A hot air gun needs a rest on the left side of its station.

- The case side is vertical and flat up to 5 mm above two M3 threads, which are 5 mm deep, level and 16 mm apart. M3 × 12 pan-head screws are driven from outside.
- The gun's handle is round, 32 to 34 mm across, and ends in a 40 mm collar below the nozzle. It balances 20 to 50 mm from the collar, on the handle side. The nozzle must point up and to the rear.
- Two disc magnets, 10 × 2 mm, have to lie beside the handle, one on each side, about 30 mm from the collar. They are glued in and should not show.
- The gun and cable weigh 5 N. A hand may push down with 20 N anywhere, even on the outer edge.
- It may reach 65 mm out from the case.
- Warm tool, indoor bench. 50,000 a year.

The gun should find its own seat, so the trough slopes 20° and the handle can slide until the collar hangs on the rear edge. The trough is 35.6 mm wide. A bead at the front, 35 mm wide and about 64 mm from the collar, gives a second support beyond the furthest balance point.

I mould it in PA6-GF30, stiff enough for a thin hollow bracket beside a warm tool. Walls are 1.8 mm, cored from below, with 1° of draft. Ribs inside both arms locate the magnets.

Two bosses stand on the case, with ribs bearing 12 mm below the screws. A 20 N push on the outer edge, 54 mm out, then pulls each screw with 20 × 54 / 12 / 2 = 45 N. A gusset between the screws props the trough. The outer skirt is cut back so that a screwdriver reaches the heads under the trough. It reaches 55 mm from the case.

The model, in FreeCAD:

```python
"""Cradle, from the middle of its lower front edge: x toward the case, whose side is at x = 30, y to the rear, z up.
CRADLE_AT is that edge's place in the station, which is WIDTH wide about x = 0."""

import FreeCAD as App
import Part
from FreeCAD import Vector
from math import atan2, cos, radians, sin, sqrt, tan

WIDTH = 100
DRAFT = 1
M3_CLEAR = 3.6
CASE_INSET = 2
CRADLE_AT = Vector(-78, 25, 73)
CRADLE_W, CRADLE_WALL = 50, 1.8
CRADLE_L, SLOPE = 68, 20  # long enough for the gun's weight to fall behind the lip
RISE = tan(radians(SLOPE))
TROUGH_R, TROUGH_Z = 17.8, 10
MOUTH = [(0, 21.8, 4), (0.6, 20.2, 5.7), (1.7, 19.1, 7.2), (3.2, 18.6, 8.8), (5, 18.5, 10.3)]  # y, radius, floor; straight above its middle
LIP = [(5, 18.2, 12), (5.5, 17.7, 13.2), (6.8, 17.5, 13.8)]
TROUGH_FROM = 7.6
ARM_Z, ARM_L, ARM_FALL, ARM_ROUND, ARM_R, LEDGE_H = 33.8, 43, 6.5, 3, 4, 5.8
SKIRT_Z, SKIRT_FROM = 4, 5  # the outer skirt is cut back for the screwdriver
MOUNT_Y, MOUNT_Z, MOUNT_D, RIB = (41, 57), 13, 8, 1.4
GUSSET_T, GUSSET_SLOPE = 1.1, 35
MOUNT_X = -WIDTH / 2 + CASE_INSET - CRADLE_AT.x
MOUNT_SEAT = CRADLE_W / 2 - CRADLE_WALL - 0.6
MAGNET_D = 10
MAGNET_Y = 33
MAGNET_Z = 36


def prism_of(points, along):
    """A prism over a closed polygon."""
    return Part.Face(Part.makePolygon(points + points[:1])).extrude(along)


def tapered_box(base, width, length, height, taper):
    """A box on the middle of its base, its sides leaning inward by the taper."""
    sections = []
    for z in (0, height):
        x, y = width / 2 - z * tan(radians(taper)), length / 2 - z * tan(radians(taper))
        corners = [(-x, -y), (x, -y), (x, y), (-x, y), (-x, -y)]
        sections.append(Part.makePolygon([base + Vector(cx, cy, z) for cx, cy in corners]))
    return Part.makeLoft(sections, True, True)


def rounded_outline(width, length, r, z):
    """The cradle's outline at a height, with round corners."""
    x, y = width / 2 - r, length / 2 - r
    arcs = [
        Part.makeCircle(r, Vector(cx, CRADLE_L / 2 + cy, z), Vector(0, 0, 1), start, start + 90)
        for cx, cy, start in ((x, y, 0), (-x, y, 90), (-x, -y, 180), (x, -y, 270))
    ]
    edges = []
    for arc, following in zip(arcs, arcs[1:] + arcs[:1]):
        edges += [arc, Part.makeLine(arc.Vertexes[-1].Point, following.Vertexes[0].Point)]
    return Part.Wire(edges)


def rounded(corners):
    """A side profile across the cradle's whole width, its corners given as y, z, radius."""
    prism = prism_of([Vector(-CRADLE_W / 2, y, z) for y, z, r in corners], Vector(CRADLE_W, 0, 0))
    for y, z, r in corners:
        if r:
            corner = Vector(0, y, z)
            edge = min(prism.Edges, key=lambda e: (e.CenterOfMass - corner).Length)
            prism = prism.makeFillet(r, [edge])
    return prism


def u_section(y, r, floor):
    """A round-bottomed U across the cradle, its sides drafted."""
    a, high = radians(DRAFT), 60
    x, z = r * cos(a), floor + r - r * sin(a)
    left, right = Vector(-x, y, z), Vector(x, y, z)
    bottom = Part.Arc(left, Vector(0, y, floor), right).toShape()
    sides = Part.makePolygon([
        right,
        Vector(x + high * tan(a), y, z + high),
        Vector(-x - high * tan(a), y, z + high),
        left,
    ])
    return Part.Wire([bottom] + sides.Edges)


def cradle_body(wall=0):
    """The cradle's outer form, or the room that lies one wall inside it."""
    drop, half, end = wall / cos(radians(SLOPE)), CRADLE_W / 2, CRADLE_L + 5
    ledge = lambda y: TROUGH_Z + LEDGE_H - drop + y * RISE
    arm, horn = ARM_L - wall, CRADLE_L - 2.5 - wall

    top = ARM_Z - drop - RISE
    inner = TROUGH_R - 0.5
    turn = atan2(ARM_FALL, half - inner)  # half the angle of the crown's arc
    crown_r = ((half - inner) ** 2 + ARM_FALL**2) / (2 * ARM_FALL)
    mid_x, mid_z = half - crown_r * sin(turn), top - crown_r * (1 - cos(turn))
    at = lambda x, z: Vector(x, -1, z)
    crown = Part.Wire([
        Part.Arc(at(half, top), at(mid_x, mid_z), at(inner, top - ARM_FALL)).toShape(),
        Part.makeLine(at(inner, top - ARM_FALL), at(-inner, top - ARM_FALL)),
        Part.Arc(at(-inner, top - ARM_FALL), at(-mid_x, mid_z), at(-half, top)).toShape(),
        Part.makeLine(at(-half, top), at(-half, -40)),
        Part.makeLine(at(-half, -40), at(half, -40)),
        Part.makeLine(at(half, -40), at(half, top)),
    ])
    roof = Part.Face(crown).extrude(Vector(0, 2 * end, 2 * end * RISE))

    side = [(-1, 0, 0), (end, 0, 0), (end, ledge(horn) - (end - horn) / RISE, 0), (horn, ledge(horn), 0), (arm + ARM_R, ledge(arm + ARM_R), ARM_R + wall),
            (arm, ARM_Z + 0.6 - drop + arm * RISE, ARM_ROUND - wall), (-1, ARM_Z + 0.6 - drop - RISE, 0)]
    width, length = CRADLE_W - 2 * wall - 0.1, CRADLE_L - 2 * wall
    # the draft uses up the corners' radius; they all end below this height
    corner_top = 41
    inset = corner_top * tan(radians(DRAFT))
    upper_w, upper_l = width - 2 * inset, length - 2 * inset
    lower = Part.makeLoft([
        rounded_outline(width, length, 0.8, 0),
        rounded_outline(upper_w, upper_l, 0.8 - inset, corner_top),
    ], True, True)
    upper = tapered_box(Vector(0, CRADLE_L / 2, corner_top), upper_w, upper_l, 60 - corner_top, DRAFT)
    body = lower.fuse(upper).removeSplitter().common(roof).common(rounded(side))

    trough = lambda y: u_section(y, TROUGH_R + wall, TROUGH_Z - drop + y * RISE)
    if wall:
        body = body.cut(Part.makeLoft([trough(-1), trough(end)], True))
        (y0, r0, z0), (y1, r1, z1) = MOUTH[2], MOUTH[-1]
        mouth = [u_section(0, r0 + wall, z0 - y0 * RISE - drop), u_section(y1 + wall, r1 + wall, z1 + wall * RISE - drop)]
        body = body.cut(Part.makeLoft(mouth, True))
    else:
        sections = [u_section(*LIP[-1]), trough(TROUGH_FROM), trough(end)]
        body = body.cut(Part.makeLoft(sections, True, True))
        for rows in (MOUTH, LIP):
            body = body.cut(Part.makeLoft([u_section(*row) for row in rows], True, False, False, 8))
    return body


def skirt_cut():
    """What is left open under the trough, toward the outside and the rear."""
    far = 2 * CRADLE_L
    below = prism_of(
        [Vector(-far, y, z) for y, z in [(0, -1), (far, -1), (far, SKIRT_Z + far * RISE), (0, SKIRT_Z)]],
        Vector(2 * far, 0, 0),
    )
    base = Vector(CRADLE_W / 2 - 5 - far / 2, SKIRT_FROM + far / 2, 0)
    return tapered_box(base, far, far, CRADLE_L, 3).common(below)


def boss_section(x, y, grow):
    """The outline of a boss and its rib, grown by the draft."""
    r, half, low = MOUNT_D / 2 - 0.2 + grow, RIB / 2 + grow, MOUNT_Z - 1 + grow
    joint = sqrt(r**2 - half**2)
    at = lambda u, v: Vector(x, y + u, MOUNT_Z + v)
    arc = Part.Arc(at(half, -joint), at(0, r), at(-half, -joint)).toShape()
    rib = Part.makePolygon([at(-half, -joint), at(-half, -low), at(half, -low), at(half, -joint)])
    return Part.Wire([arc] + rib.Edges)


# ribs on both sides of each magnet
magnet_ribs = [
    tapered_box(
        Vector(0, MAGNET_Y + side * (MAGNET_D + RIB + 0.3) / 2, MAGNET_Z - MAGNET_D),
        CRADLE_W, RIB - 0.4, 30, -0.6,
    )
    for side in (-1, 1)
]
room = cradle_body(CRADLE_WALL)
for rib in magnet_ribs:
    room = room.cut(rib)

# props the trough from between the screws
above = prism_of(
    [Vector(x, 2 * CRADLE_L, z) for x, z in [
        (CRADLE_W / 2, SKIRT_Z),
        (CRADLE_W / 2, 2 * CRADLE_L),
        (-CRADLE_W / 2, 2 * CRADLE_L),
        (-CRADLE_W / 2, SKIRT_Z + CRADLE_W * tan(radians(GUSSET_SLOPE))),
    ]],
    Vector(0, -3 * CRADLE_L, 0),
)
gusset = (
    tapered_box(Vector(0, sum(MOUNT_Y) / 2, 0), CRADLE_W, GUSSET_T, CRADLE_L, -0.55)
    .common(above)
    .common(cradle_body(CRADLE_WALL / 2))
)

cradle = cradle_body().cut(room).cut(skirt_cut()).fuse(gusset)
for y in MOUNT_Y:
    # boss and its rib, which bear on the case
    boss_end = CRADLE_W / 2 - 1
    grow = (MOUNT_X - boss_end) * tan(radians(DRAFT))
    boss = Part.makeLoft([boss_section(MOUNT_X, y, 0), boss_section(boss_end, y, grow)], True)
    # flat seat for the screw's head
    seat_r = MOUNT_D / 2 - 0.5
    seat = Part.makeCone(
        seat_r, seat_r + 1.5 * tan(radians(40)), 1.5,
        Vector(MOUNT_SEAT, y, MOUNT_Z), Vector(1, 0, 0),
    )
    hole = Part.makeCylinder(
        M3_CLEAR / 2, MOUNT_X - MOUNT_SEAT,
        Vector(MOUNT_SEAT, y, MOUNT_Z), Vector(1, 0, 0),
    )
    cradle = cradle.fuse(boss).fuse(seat).cut(hole)

result = cradle.removeSplitter()
Part.show(result)
```
